Base plate of a lifting tower, standing on a flat ground bed. Positions are x, y from the screw's axis, y to the rear.
- Bed: 13.5 holes at ±210, ±70, reached from below; two 10 mm dowels at ±150, 0, standing 12 proud; a 14 hole for sensor leads at 170, 40; a 120 hole on the screw's axis, which the motor housing, 106 across, passes through.
- Above: columns with M8 threads at x ±264 and ±305, y ±84, and stop posts with M8 threads at ±238, 0. The columns' outline is 636 x 200.
- Screw bearing on top: pilot 57, 30 long, four M6 screws on a 70 circle at 45 degrees.
- Motor housing below: bore 57, M6 threads on a 90 circle, on the x and y axes.
- Front cover sheet: M4 screws at x ±190.
- Loads: 402 N m tipping forward; 4,050 N along the screw.
- 60 a year; the tower must go back to the same place after removal.

One milled 6061 plate, 636 x 200 x 25, ties columns, bearing and motor to the bed. The 25 mm is chosen for the bearing's pilot, which is 30 long: it passes through the 57 bore and sticks out 5, and that centres the motor housing too.

M12 threads take the bed's screws from below. Tipping about the front edge, each rear screw sees 402,000 x 170/(2 x (30² + 170²)) = 1,150 N, which is light for M12.

The foot lies flat on the bed, so the ten M8 heads for columns and posts are sunk 9 into its underside, leaving 16 under each.

For return to place, one dowel fits a 10.03 hole and the other a slot 10.05 wide and 16 long. The slot fixes the angle without asking the dowels' spacing to be exact. Two M4 holes in the front edge hold the cover sheet.

CAD program (CadQuery, mm):

```python
"""Tower foot."""

from math import cos, radians, sin
import cadquery as cq

SIDES = (-1, 1)


def pair(size, centre=0):
    """Two values, size apart."""
    return centre - size / 2, centre + size / 2


def grid(us, vs):
    return [(u, v) for u in us for v in vs]


def bolt_circle(d, angles=(45, 135, 225, 315)):
    return [(d / 2 * cos(radians(a)), d / 2 * sin(radians(a))) for a in angles]


PITCH = {3: 0.5, 4: 0.7, 5: 0.8, 6: 1, 8: 1.25, 10: 1.5, 12: 1.75, 16: 2}
CLEARANCE = {3: 3.4, 4: 4.5, 5: 5.5, 6: 6.6, 8: 9, 10: 11, 12: 13.5}
COUNTERBORE = {3: 6.5, 4: 8, 5: 9.5, 6: 11, 8: 15, 10: 18}
LEAD_IN = 0.5
SLIP = 0.03
PLAY = 0.05
TOWER_W = 636
COLUMN_W = 65
TOWER_D = 200
COLUMN_X = TOWER_W / 2 - COLUMN_W
COLUMN_BOLTS = grid((11, 52), pair(168))
TOWER_BOLTS = [(s * (COLUMN_X + u), v) for s in SIDES for u, v in COLUMN_BOLTS]
TOWER_FOOT_T = 25
FOOT_BOLTS, FOOT_DOWELS, DOWEL_D, DOWEL_SLOT = grid(pair(420), pair(140)), grid(pair(300), [0]), 10, 16
TOWER_FRONT_SCREWS = pair(380)
STOP_POSTS = grid(pair(476), [0])
LANTERN_SCREWS = bolt_circle(90, (0, 90, 180, 270))
FLANGE_PILOT = 57
FLANGE_HOLES = bolt_circle(70)
FOOT_LEAD_HOLE = (170, 40)
LEAD_HOLE = 14


def tap_blind(body, face, origin, points, m, depth):
    """Tapped holes at the major diameter; the tap drill runs three pitches on."""
    pitch = PITCH[m]
    return (
        body.faces(face).workplane(origin=origin)
        .pushPoints(points).hole(m, depth)
        .faces(face).workplane(origin=origin)
        .pushPoints(points).hole(round(m - pitch + 0.01, 1), depth + 3 * pitch)
    )


t = TOWER_FOOT_T
top = (0, 0, t)

plate = (
    cq.Workplane("XY")
    .box(TOWER_W, TOWER_D, t, centered=(True, True, False))
    .edges("|Z").fillet(1.5)
    .faces(">Z").workplane(origin=top)
    .pushPoints(FOOT_DOWELS[1:]).slot2D(DOWEL_SLOT, DOWEL_D + PLAY).cutThruAll()
)

# A bore that locates something, with a lead-in.
plate = (
    plate.faces(">Z").workplane(origin=top).hole(FLANGE_PILOT)
    .edges(cq.selectors.NearestToPointSelector(top)).chamfer(LEAD_IN)
)

# Clearance holes for screws, counterbored
plate = (
    plate.faces("<Z").workplane(origin=(0, 0, 0))
    .pushPoints(TOWER_BOLTS + STOP_POSTS).cboreHole(CLEARANCE[8], COUNTERBORE[8], 9)
    .faces(">Z").workplane(origin=top)
    .pushPoints(LANTERN_SCREWS).cboreHole(CLEARANCE[6], COUNTERBORE[6], 7)
)

plate = tap_blind(plate, ">Z", top, FLANGE_HOLES, 6, 15)
plate = plate.faces(">Z").workplane(origin=top).pushPoints(FOOT_BOLTS).hole(12)
plate = (
    plate.faces(">Z").workplane(origin=top)
    .pushPoints(FOOT_DOWELS[:1]).hole(DOWEL_D + SLIP)
    .edges(cq.selectors.NearestToPointSelector((*FOOT_DOWELS[0], 0))).chamfer(LEAD_IN)
)
plate = plate.faces(">Z").workplane(origin=top).pushPoints([FOOT_LEAD_HOLE]).hole(LEAD_HOLE)
plate = tap_blind(plate, "<Y", (0, -TOWER_D / 2, 0), grid(TOWER_FRONT_SCREWS, [t / 2]), 4, 9)

result = plate
```
